When a delivery robot reverses, something should touch a low post before its plastic tail does. X runs rearward from the robot's front, Y sideways from its middle, Z up from the ground.

- Mounts on two upright 6 mm steel plates of the welded frame. Their outer faces are at Y ±209; they reach from X 888 to 910 and down to Z 205.
- The plastic tail's rearmost face is at X 955, its lower edge at Z 246. The plastic skirts beside it end at the same X and reach out to Y ±285.
- The roof ends at X 970 and should remain the longest point.
- The drives push with 280 N steadily and 790 N for a moment, at worst in the middle.
- Outdoor use, coated with the frame.
- One per robot, 100 a year.

A straight crossbar of round tube, 20 mm with a 2 mm wall, guards the tail's full width. It is 570 mm long, so it ends at Y ±285 with the skirts. A U of 12 mm tube has two bends and no joints, but beyond Y ±215 its corners curve forward of X 955, so a post there touches the plastic first: that leaves 70 mm on each side unguarded. Two straight legs of the same tube are shaped to the crossbar and welded to it. They lie against the plates' outer faces, with their middle lines at Y ±219, and lap them by 22 mm for welding. At Z 230 the tubes pass 6 mm under the tail's edge. The crossbar reaches X 967: 12 mm behind the plastic, and still 3 mm short of the roof's end. After coating, plastic plugs close its ends and the legs' front ends.

The short legs hold the crossbar, but the narrow plates can twist, so the sum for the middle counts on no hold from them. The momentary 790 N there gives 790 x 438 / 4, or 87 N m. On a section modulus of 464 mm³ that is about 187 MPa in S235, which yields at 235 MPa; the steady 280 N gives 66 MPa. At an end, 66 mm outside the leg, 790 N gives about 112 MPa. So the bar springs back. The 12 mm U has only 136 mm³: even with its ends held fast, 790 N gives it about 310 MPa and leaves a permanent bend.

CAD program (CadQuery, mm):

```python
"""Rear bar. Its x and y are the product's X and Y; its z = 0 lies at Z 232."""

import cadquery as cq

TUBE_WALL = 2
PLATE_T = 6
BAR_X = 957
BAR_Z = -2  # the tubes' middle lines lie at Z 230
BAR_D = 20
BAR_L = 570
BAR_ROOT = 888
SADDLE_TIP = 3  # the sharp tips of the legs' saddles are blunted so far short of the crossbar's middle line; the weld fills the rest
SWING_Y = 203


def crossbar(root, middle, half, d, length):
    """A straight tube with a 2 mm wall along x = middle, on two legs of the same tube that start at x = root."""
    legs = (
        cq.Workplane("YZ", origin=(root, 0, BAR_Z))
        .pushPoints([(-half, 0), (half, 0)])
        .circle(d / 2)
        .circle(d / 2 - TUBE_WALL)
        .extrude(middle - SADDLE_TIP - root)
    )
    across = cq.Workplane("XZ", origin=(middle, 0, BAR_Z))
    bar = across.circle(d / 2).extrude(length / 2, both=True)
    bore = across.circle(d / 2 - TUBE_WALL).extrude(length / 2, both=True)
    return legs.union(bar).cut(bore)


BAR = (BAR_ROOT, BAR_X, SWING_Y + PLATE_T + BAR_D / 2, BAR_D, BAR_L)

result = crossbar(*BAR)
```
